- Ring inside a hydro generator's oil bath. It carries the guide bearing and braces the drum above the floor's twelve ribs. One per machine, 50 a year.
- Heights from the stator frame's top, bearings anticlockwise.
- Drum: bore radius 527. Ribs: top at 178, every 30° from 0°, from radius 405 outward.
- Guide carrier: flange 889.7 across, underside at 200, top at 220. Eight M16 at radius 422, from 22.5°; two 10 dowels at radius 422, at 105° and 315°, so that it returns to its place.
- The bearing's side load is 15 kN at height 253.
- Cooler: lowered through the ring, reaches radius 397.
- Deck above: bore radius 470. Final machining has to reach in through it.
- Oil stands at 255 and must pass between the bays below and the space above.
- Oil probe: M8 x 1, 50 long, at radius 460, 264°. Cable clip: M5 at radius 458, 229.5°.

The ring must hold the guide carrier true after all the welding round it. The carrier's seat is therefore cut last, from above. A recess 890 across and 8 deep lies wholly inside the deck's 940 bore, so the tool reaches seat, threads and dowel holes in the set-up that machines the deck.

The bore is 800, which lets the cooler past with 3 a side and leaves a seat 45 wide. The 15 kN acts 53 above it and tips the carrier with 0.8 kN m, or 2·795/(8·0.422) = 470 N on the worst screw. S235 is ample. The plate is 30 thick, and 22 remains under the seat for the M16 threads.

Twelve ports of 50, one over each bay, let the oil through. Without them the carrier's flange, 12 higher than the ring, would hold back a pool when the bath is emptied. They are flame-cut with the blank, whose rim is then turned to the drum's bore.

The part in FreeCAD (millimetres):

```python
"""Ledge. z = 0 is its underside, 178 above the stator frame's top; bearings count from +x."""

import math

import FreeCAD as App
import Part
from FreeCAD import Vector

BLIND = {4: 9, 5: 16, 6: 16, 8: 22, 10: 24, 12: 24}  # depth of a blind tapped hole
WELD_GAP = 0.05
PULL_DOWEL_D = 10
PULL_DOWEL_DEPTH = 15
DRUM_R, DRUM_T = 542, 15
BATH_R = DRUM_R - DRUM_T
LEDGE_BORE_R = 400
LEDGE_T = 30
LEDGE_RECESS = 8
LEDGE_PORT_R, LEDGE_PORT_D = 478, 50
RIBS = 12
PADS = 8
PROBE_THREAD = 8
PROBE_SOCKET_L = 12
PROBE_WELL_D = 4.3
OIL_PROBE_A = 264
OIL_PROBE_R = 460
LEAD_CLIP_SCREW_Y = 10
LEDGE_CLIP_A = 229.5
LEDGE_CLIP_R = 468
CARRIER_R = 445
CARRIER_BOLT_R = 422
CARRIER_DOWEL_AS = (105, 315)  # the carrier goes back one way only, and its pads keep their setting


def around(count, first=0):
    return [first + 360 * k / count for k in range(count)]


LEDGE_PORT_AS = around(RIBS, 180 / RIBS)
GAP_AS = around(PADS, 180 / PADS)


def hole(radius, depth, angle, r, z=LEDGE_T):
    """A cylinder going down from z, at a polar position."""
    a = math.radians(angle)
    top = Vector(r * math.cos(a), r * math.sin(a), z)
    return Part.makeCylinder(radius, depth, top, Vector(0, 0, -1))


def annulus(outer, inner, height):
    return Part.makeCylinder(outer, height).cut(Part.makeCylinder(inner, height))


ledge = annulus(BATH_R - WELD_GAP, LEDGE_BORE_R, LEDGE_T)
ledge = ledge.cut(Part.makeCylinder(CARRIER_R, LEDGE_RECESS, Vector(0, 0, LEDGE_T - LEDGE_RECESS)))

holes = [hole(16 / 2, LEDGE_T, a, CARRIER_BOLT_R) for a in GAP_AS]
holes += [
    hole(PULL_DOWEL_D / 2, PULL_DOWEL_DEPTH, a, CARRIER_BOLT_R, LEDGE_T - LEDGE_RECESS)
    for a in CARRIER_DOWEL_AS
]
holes += [hole(LEDGE_PORT_D / 2, LEDGE_T, a, LEDGE_PORT_R) for a in LEDGE_PORT_AS]
holes.append(hole(PROBE_WELL_D / 2, LEDGE_T, OIL_PROBE_A, OIL_PROBE_R))
holes.append(hole(PROBE_THREAD / 2, PROBE_SOCKET_L, OIL_PROBE_A, OIL_PROBE_R))
holes.append(hole(5 / 2, BLIND[5], LEDGE_CLIP_A, LEDGE_CLIP_R - LEAD_CLIP_SCREW_Y))
for tool in holes:
    ledge = ledge.cut(tool)

result = ledge.removeSplitter()
Part.show(result)
```
